- Left wall of a control cabinet, with main switch, mains cable and air inlet.
- Datum: bench's front face and the cabinet's underside.
- The wall closes folded 2 mm sheets with 4 mm outside bend radii. Their outer contour runs from 138 mm before the datum to 120 mm behind it and is 631 mm high. A console slopes at 28 degrees from the roof, 20 mm before the datum, down to the front.
- A bench leg stands 2 mm outside the wall, from 0 to 60 mm behind the datum.
- Main switch: 22 mm neck, four M4 screws on a 48 mm square, handle plate 64 x 64 mm. It must be reached from outside.
- Mains cable: 18.5 mm, in a grommet with a 32 mm seat, arriving behind the leg.
- Air: a fan in the opposite wall has 79 cm² of free area. A filter mat, 120 x 210 mm, lies inside the inlet. Fingers must stay out.
- 200 a year; copper dust.

The leg hides the middle of this wall, so each opening goes before or behind it. The wall itself is a flat 2 mm DC01 sheet, laser cut to the cabinet's contour and coated after welding. Its corners are rounded by 4 mm where the neighbouring sheets are bent, so the edges meet flush.

- **Main switch**, 50 mm before the bench and 465 mm up. The handle plate ends 18 mm short of the leg, in easy reach. The sheet has a 22.5 mm hole for the neck and four of 4.5 mm round it.
- **Air inlet**, 68 mm before the bench and centred 200 mm up. Sixteen slots of 100 x 5 mm give 16 x 4.95 = 79 cm², as much as the fan's opening. At 5 mm they keep fingers out, and at a pitch of 12 mm they fill 185 mm, within the mat's height.
- **Mains hole**, 32 mm wide, 90 mm behind the bench's front and 600 mm up. Its edge clears the leg by 14 mm.

The model, in CadQuery:

```python
"""Cabinet left end."""

import math
import cadquery as cq

SIDES = (-1, 1)


def tan(degrees):
    return math.tan(math.radians(degrees))


CLEARANCE = {3: 3.4, 4: 4.5, 5: 5.5, 6: 6.6, 8: 9, 10: 11, 12: 13.5, 16: 17.5}
DEVICE_HOLE = 22.5
BENCH_H = 850
TUBE = 60
SILL_Z = 155  # top of the lower rails
LINTEL_Z = BENCH_H - TUBE  # underside of the upper rails
PACKING = 4
CABINET_L, CABINET_H, CABINET_T = 1356, LINTEL_Z - SILL_Z - PACKING, 2
CABINET_FRONT, CABINET_BACK = -138, 120
CONSOLE_ANGLE, CONSOLE_TOP_Y = 28, -20
CONSOLE_KNEE_Z = CABINET_H - (CONSOLE_TOP_Y - CABINET_FRONT) * tan(CONSOLE_ANGLE)
# places on the wall are (y, z)
AIR_INLET, INLET_SLOT, INLET_SLOTS, INLET_PITCH = (-68, 200), (100, 5), 16, 12
MAIN_SWITCH = (-50, 465)
MAIN_SWITCH_SCREWS = [(MAIN_SWITCH[0] + a * 24, MAIN_SWITCH[1] + b * 24) for a in SIDES for b in SIDES]  # through plate and wall into the switch
MAIN_SWITCH_SCREW_D = 4
ENTRY_Z = (590, 565, 600)
MAINS_ENTRY_D = 32
MAINS_GROMMET = (90, ENTRY_Z[2])

CABINET_LINE = [(CABINET_BACK, CABINET_H), (CONSOLE_TOP_Y, CABINET_H), (CABINET_FRONT, CONSOLE_KNEE_Z), (CABINET_FRONT, 0)]
r = 2 * CABINET_T

end = (
    cq.Workplane("YZ", origin=(-CABINET_L / 2, 0, 0))
    .polyline([*CABINET_LINE, (CABINET_BACK, 0)])
    .close()
    .extrude(CABINET_T)
    # all corners but the top of the back and the foot of the front
    .edges("|X")
    .edges("not ((>Y and >Z) or (<Y and <Z))")
    .fillet(r)
)

end = (
    end.pushPoints([MAINS_GROMMET])
    .circle(MAINS_ENTRY_D / 2)
    .cutBlind(CABINET_T)
    .pushPoints([MAIN_SWITCH])
    .circle(DEVICE_HOLE / 2)
    .cutBlind(CABINET_T)
    .pushPoints(MAIN_SWITCH_SCREWS)
    .circle(CLEARANCE[MAIN_SWITCH_SCREW_D] / 2)
    .cutBlind(CABINET_T)
    .center(*AIR_INLET)
    .rarray(1, INLET_PITCH, 1, INLET_SLOTS)
    .slot2D(*INLET_SLOT)
    .cutBlind(CABINET_T)
)

result = end
```
